This is the sliding base of a rack splice box. Datum: x mid-width, y back from the drawer's front face, z from the box's underside.

- It runs on a floor at z 1, between laps at x ±215, under rails at z 12.
- Above z 12 keep within x ±200 and z 40.8.
- The front panel's M4 studs come up at x ±32, ±96, ±160, y 16. Allow side adjustment.
- A splice tray sits on an M4 stud at x 0, y 133; key holes of 4.2 mm at x ±20.9.
- Two catches: M4 studs at x ±207, y 224, 3.9 mm key holes 15 behind.
- Rear: PG16 gland (23 mm hole), three later ones, yarn fixings, tube ties, M4 earth stud.

Drawn out, it rests on the floor's edge at y 175, with 30 N at the front and its own 15 N at y 100. 4,000 a year.

So many small formed features point to a turret punch: it half-shears the key pegs, presses the tie bridges and leaves the knockouts in the same setting. The sheet is 1 mm DC01, bent and then powder coated with its studs masked.

The sides rise to z 11. With the deck they give a section modulus of about 63 mm³. The load and the drawer's own weight make 6.4 N·m at the floor's edge, so about 101 MPa.

The sides run on to y 244, 9 mm past the rear wall, which lengthens the guided part when the drawer is out. Their ends are chamfered 3 mm to find the rails.

The rear wall is 396 wide, so it passes between the obstructions, and a 9 mm flange stiffens its top. It has one open entry and three knockouts at x ±100 and ±140, with a yarn stud in line with each.

Pegs of 3.5 mm key the tray and the catches. The panel's studs get 4.8 mm holes for adjustment.

The part in CadQuery (millimetres):

```python
"""Drawer pan."""

import cadquery as cq

T = 1  # thickness and inside bend radius
BEND = 2 * T  # outside bend radius
PLAY = 0.5
WIDTH, DEPTH, HEIGHT = 434, 243, 43.6
MID = HEIGHT / 2
PORT_PITCH = 32
FOOT_STUDS = [(x * PORT_PITCH, 16) for x in range(-5, 6, 2)]  # hold the panel to the pan
CLINCH_STUD, FOOT_HOLE = 4, 4.8  # the wide holes let the panel be set sideways
PAN_W, PAN_FRONT, PAN_SIDE = WIDTH - 4 * T - 2 * PLAY, 2.5, 11
PAN_L, REAR_W, REAR_TOP, REAR_FLANGE = 235, 396, 40, 9  # the rear wall keeps within x ±200 and below z 40.8
RELIEF, LEAD_IN = 5, 3  # beside the rear wall; on the sides' ends, which reach to the back of the housing
DECK = 2 * T  # top of the pan's floor
ENTRY_X, ENTRY, KNOCKOUT_H = (-140, -100, 100, 140), 23, 0.5  # PG16 to DIN 40430
ANCHORS = [(x, 215) for x in ENTRY_X]
BRIDGE_X, BRIDGE_L, BRIDGE_W, BRIDGE_H = (-65, -35, 35, 65), 16, 4, 2.8  # for ties round the buffer tubes
KEY_D, KEY_H = 3.5, 0.6  # half-sheared pegs keep the cassette and the catches from turning
CATCH_X, CATCH_Y, CATCH_KEY = 207, 224, 15
TRAY_Y = 133
KEY_PITCH = 41.8
CATCHES = [(-CATCH_X, CATCH_Y), (CATCH_X, CATCH_Y)]
KEYS = [(-KEY_PITCH / 2, TRAY_Y), (KEY_PITCH / 2, TRAY_Y), *[(x, y + CATCH_KEY) for x, y in CATCHES]]

side = PAN_W / 2
root, end = PAN_L - BEND - T, DEPTH + T
floor = cq.Workplane("XY", origin=(0, 0, DECK))
wall = cq.Workplane("XZ", origin=(0, PAN_L - T, MID))  # the rear wall's inner face

pan = (
    cq.Workplane("XZ", origin=(0, end, 0))
    .moveTo(-side, PAN_SIDE)
    .lineTo(-side, T + BEND)
    .tangentArcPoint((BEND, -BEND))
    .lineTo(side - BEND, T)
    .tangentArcPoint((BEND, BEND))
    .lineTo(side, PAN_SIDE)
    .lineTo(side - T, PAN_SIDE)
    .lineTo(side - T, DECK + T)
    .tangentArcPoint((-T, -T))
    .lineTo(-side + BEND, DECK)
    .tangentArcPoint((-T, T))
    .lineTo(-side + T, PAN_SIDE)
    .close()
    .extrude(end - PAN_FRONT)
    .edges("|X and >Z and >Y")
    .chamfer(LEAD_IN)
)

# the rear wall rises from between two strips of the deck
pan = pan.cut(
    cq.Workplane("XY", origin=(0, end, 0))
    .rect(REAR_W + 2 * RELIEF, 2 * (end - root))
    .extrude(DECK)
)
rear = (
    cq.Workplane("YZ")
    .moveTo(root, T)
    .lineTo(PAN_L - BEND, T)
    .tangentArcPoint((BEND, BEND))
    .lineTo(PAN_L, REAR_TOP - BEND)
    .tangentArcPoint((T, T))
    .lineTo(PAN_L - T + REAR_FLANGE, REAR_TOP - T)
    .lineTo(PAN_L - T + REAR_FLANGE, REAR_TOP)
    .lineTo(PAN_L + T, REAR_TOP)
    .tangentArcPoint((-BEND, -BEND))
    .lineTo(PAN_L - T, DECK + T)
    .tangentArcPoint((-T, -T))
    .lineTo(root, DECK)
    .close()
    .extrude(REAR_W / 2, both=True)
)
pan = pan.union(rear)

pan = pan.copyWorkplane(floor).pushPoints(FOOT_STUDS).hole(FOOT_HOLE, T)
pan = pan.copyWorkplane(floor).pushPoints(ANCHORS + CATCHES).hole(CLINCH_STUD, T)

# half-shears
pan = pan.copyWorkplane(floor).pushPoints(KEYS).circle(KEY_D / 2).extrude(KEY_H)
pan = pan.copyWorkplane(floor.workplane(offset=-T)).pushPoints(KEYS).circle(KEY_D / 2).cutBlind(KEY_H)

pan = pan.copyWorkplane(wall).pushPoints([(0, 0)]).hole(CLINCH_STUD, T)  # for the earth stud
pan = pan.copyWorkplane(wall).pushPoints([(ENTRY_X[0], 0)]).hole(ENTRY, T)

# knockouts
knockouts = [(x, 0) for x in ENTRY_X[1:]]
pan = pan.copyWorkplane(wall).pushPoints(knockouts).circle(ENTRY / 2).extrude(KNOCKOUT_H)
pan = pan.copyWorkplane(wall.workplane(offset=-T)).pushPoints(knockouts).circle(ENTRY / 2).cutBlind(KNOCKOUT_H)

# bridges
bridge = (
    cq.Workplane("XY", origin=(0, PAN_L - T, MID))
    .polyline([
        (-BRIDGE_L / 2, 0),
        (BRIDGE_L / 2, 0),
        (BRIDGE_L / 2 - BRIDGE_H, -BRIDGE_H),
        (-BRIDGE_L / 2 + BRIDGE_H, -BRIDGE_H),
    ])
    .close()
    .extrude(BRIDGE_W / 2, both=True)
)
for x in BRIDGE_X:
    pan = pan.union(bridge.translate((x, 0, 0))).cut(bridge.translate((x, T, 0)))

result = pan
```
